Two upright members run fore and aft inside a 25 kg drone's body, one on each side. They tie the bulkheads together, carry the equipment trays and take landing loads from the gear. Both are the same part; 240 are needed a year.

Datum: x from the centre, stations aft of the nose, z up from the wing's chord plane.

- Centred at x 93.5.
- Bulkheads 3 mm thick cross at stations 214 and 462; their slots for this part are open upward from z 6. A third closes the end, front face at 768.5.
- Trays rest on top at z 32.
- Two blocks that carry the payload are bonded to each part's inner face: stations 513 to 531 and 701 to 719, z −8 to 32. The four take 190 N down in all.
- A 34 mm wing spar crosses at station 580, z 7; a 10 mm battery rail at 430, z −117.
- Landing-gear blocks offer upright walls at x 91.9: stations 434 to 490 up to z −138, and 732 to 788 up to z −114.
- A foot at z −380 takes 330 N up and 170 N aft.
- Cables cross at stations 476 to 490, z 3 to 8, and at stations 622 to 663, z −8 to 5.

The aft push at the foot acts more than 200 mm below the gear's upright walls, so this part must grip those walls and spread the moment into a long beam. All of it lies in one plane, which suits 3 mm birch plywood cut by laser.

The beam is 52 mm high, from z −20 to the trays at 32. Two fins reach down to z −166 and −142, which gives each a 28 mm high bond on its wall. Their front edges slope forward by 50 and 72 mm toward the top, so the fins are widest where the moment is greatest.

At station 462 a slot 3.1 mm wide comes up from below to z 6 and interlocks with the bulkhead. It parts the front fin, whose halves are bonded to the bulkhead, and leaves 26 mm of continuous beam above. The front end is stepped in the same way over the bulkhead at 214.

The spar hole is 34.3 mm and the rail hole 10.1 mm, both for bonding. Rounded windows pass the cables, and round holes take out weight.

The part in OpenSCAD (millimetres):

```openscad
// Keel, drawn flat: x is minus the station, y is the height above the chord plane, and z = 0 is the middle of the plywood.
// Two fins reach down to the landing-gear blocks (saddles) and take the gear's fore-and-aft moments; the front one also holds the battery rail

$fn = 96;

BOND = 0.1;  // bond line
PLY = 3;
SPAR_AT = 580;
SPAR_Z = 7;
SPAR_HOLE = 34.3;
BULKHEADS = [214, 462, 770];
KEEL_Z = [-20, 32];
KEEL_LAP = 6;
DECK = KEEL_Z[1];
KEEL_HOLES = [
    for (station = [245:42:379]) [station, 4, 26],
    [426, -45, 32], [724, -44, 40], [738, -88, 24]
];  // station, z, diameter
BATTERY_H = 142;
BATTERY_PAD = 2;
RAIL_D = 10;
RAIL_AT = 430;
BOW_STAND = 4;
BOWS = [[462, 201, 32, 50], [760, 187, 42, 72]];  // station, depth of the pod there, height of the saddle, slant of the fin
SEAT_L = 56;
SADDLE_GAP = 7;
FRONT_PADS = [490, 476];  // stations
SIDE_HEADERS = [624, 663];  // front and tail stations
FAR = 2100;  // beyond everything

BATTERY_TOP = DECK - BATTERY_PAD;
BATTERY_FLOOR = BATTERY_TOP - BATTERY_H;
RAIL_Z = BATTERY_FLOOR - RAIL_D / 2;

end = BULKHEADS[2] - PLY / 2;

// The height of a landing bow's upper face.
function bow_seat(bow) = -bow[1] - BOW_STAND;

function saddle_top(bow) = bow_seat(bow) + bow[2];

function about(middle, size) = [middle - size / 2, middle + size / 2];

// A rectangle between two values on each axis.
module window(xs, ys) {
    translate([min(xs), min(ys)])
        square([abs(xs[1] - xs[0]), abs(ys[1] - ys[0])]);
}

module rounded_window(xs, ys, radius) {
    offset(r = radius) offset(delta = -radius) window(xs, ys);
}

module hole(d, place) {
    translate(place) circle(d = d);
}

module fin(bow) {
    first = bow[0] - SEAT_L / 2;
    last = min(bow[0] + SEAT_L / 2, end);
    low = saddle_top(bow) + SADDLE_GAP;
    polygon([[-last, KEEL_Z[0]], [-last, low], [-first, low], [bow[3] - first, KEEL_Z[0]]]);
}

linear_extrude(height = PLY, center = true)
    difference() {
        union() {
            window([-(BULKHEADS[0] - PLY / 2), -end], KEEL_Z);
            for (bow = BOWS) fin(bow);
        }
        for (h = KEEL_HOLES) hole(h[2], [-h[0], h[1]]);
        for (i = [0, 1])
            window(about(-BULKHEADS[i], PLY + BOND), [-FAR, KEEL_LAP]);
        hole(SPAR_HOLE, [-SPAR_AT, SPAR_Z]);
        hole(RAIL_D + BOND, [-RAIL_AT, RAIL_Z]);
        rounded_window([-(FRONT_PADS[1] - 5), -(FRONT_PADS[0] + 6)], [-2, 14], 6);
        rounded_window([-(SIDE_HEADERS[0] - 6), -(SIDE_HEADERS[1] + 6)], [-11, 10], 6);
    }
```
